- Shields a robot's wrist and the rear edge of its tool adapter from the ends of steel bars.
- Datum: the adapter's rear face, a ring from 164 to 192 mm diameter, with six M5 threads, 11 mm deep, evenly spaced on 178 mm.
- A loose cable coils inside the adapter, up to 162 mm across, and passes through the middle of this part to the wrist.
- Cover at least 20 mm beyond the adapter's edge all round, and at least 25 mm forward of the datum.
- The wrist's ball ends 26 mm behind the datum. Narrower wrist parts, which don't turn with the tool, reach through the middle, within 159 mm diameter.
- It turns with the tool at up to 600 degrees a second, and its mass counts against the robot's payload.
- Exposed to rust, scale and splashes.
- Make 400 yearly.

A shallow dish does both jobs: a flat web keeps bar ends off the wrist, and a rim reaches forward round the adapter. It is 244 mm across, 26 mm beyond the adapter's edge, and the rim ends 32 mm ahead of the joint.

Mass counts at the end of an arm, so it is 6061-T6, with metal only where it works. The web is 12 mm thick at the screws and 6 mm outside them, and the rim is 5 mm. Black anodising protects it.

The middle is open to 164 mm, flush with the adapter's bore, so the coiled cable meets no step and the wrist parts have 2.5 mm of clearance. That also lets the part be turned from thick tube, with far less waste than from solid bar.

Six 5.5 mm holes are spot-faced 4 mm deep from behind, which sinks most of each screw head into the web.

CAD program (build123d, mm):

```python
"""Guard disc. Its axis is z, which points forward to the tool; the datum, the adapter's rear face, lies at z = 94."""

import math
from build123d import *

CLEAR = {3: 3.4, 4: 4.5, 5: 5.5, 6: 6.6, 8: 9, 10: 11, 12: 13.5, 16: 17.5, 20: 22}
TOP = (Align.CENTER, Align.CENTER, Align.MAX)
TURNS = {"+X": (0, 90, 0), "-X": (0, -90, 0), "+Y": (-90, 0, 0), "-Y": (90, 0, 0), "+Z": (0, 0, 0), "-Z": (180, 0, 0)}


def facing(way, x=0, y=0, z=0):
    """A place at x, y, z whose own z points that way."""
    return Location((x, y, z), TURNS[way])


def polar(r, angle):
    return r * math.cos(math.radians(angle)), r * math.sin(math.radians(angle))


def circle(place, d, n, start=0):
    """n places on a bolt circle."""
    return [place * Pos(*polar(d / 2, start + 360 * k / n)) for k in range(n)]


def lifted(places, h):
    return [place * Pos(0, 0, h) for place in places]


DISC_D, DISC_BORE, DISC_X, DISC_WEB = 244, 164, (82, 126), 12
DISC_SCREWS = circle(facing("-Z", z=DISC_X[0] + 4), 178, 6, 10)


def bore(places, d, depth, above=0):
    """Plain holes, down from each place."""
    with Locations(*lifted(places, above)):
        Cylinder(d / 2, depth + above, align=TOP, mode=Mode.SUBTRACT)


def outline(points, r=0, plane=Plane.XY):
    """A polygon with rounded corners."""
    if sum(a[0] * b[1] - a[1] * b[0] for a, b in zip(points, [*points[1:], points[0]])) < 0:
        points = points[::-1]
    with BuildSketch(plane) as sketch:
        Polygon(*points, align=None)
        if r:
            fillet(sketch.vertices(), r)
    return sketch.sketch


def spun(place, points, mode=Mode.ADD, r=0):
    """A profile of (radius, height) turned about the z axis of a place."""
    plane = Plane(place)
    upright = Plane(plane.origin, x_dir=plane.x_dir, z_dir=-plane.y_dir)
    with BuildSketch(upright) as sketch:
        add(outline(points))
        if r:
            fillet(sketch.vertices().filter_by(lambda v: v.X > 0.01), r)
    revolve(sketch.sketch, Axis(plane.origin, plane.z_dir), mode=mode)


def disc_profile():
    rear, front, r = *DISC_X, DISC_D / 2
    return [(DISC_BORE / 2, rear), (r - 22, rear), (r - 17, rear + 6), (r - 4, rear + 6), (r, rear + 10), (r, front - 1), (r - 1, front), (r - 5, front), (r - 5, rear + DISC_WEB), (DISC_BORE / 2, rear + DISC_WEB)]


with BuildPart() as part:
    spun(Location(), disc_profile())
    bore(DISC_SCREWS, 10, 0, 4)
    bore(DISC_SCREWS, CLEAR[5], DISC_WEB)

result = part.part
```
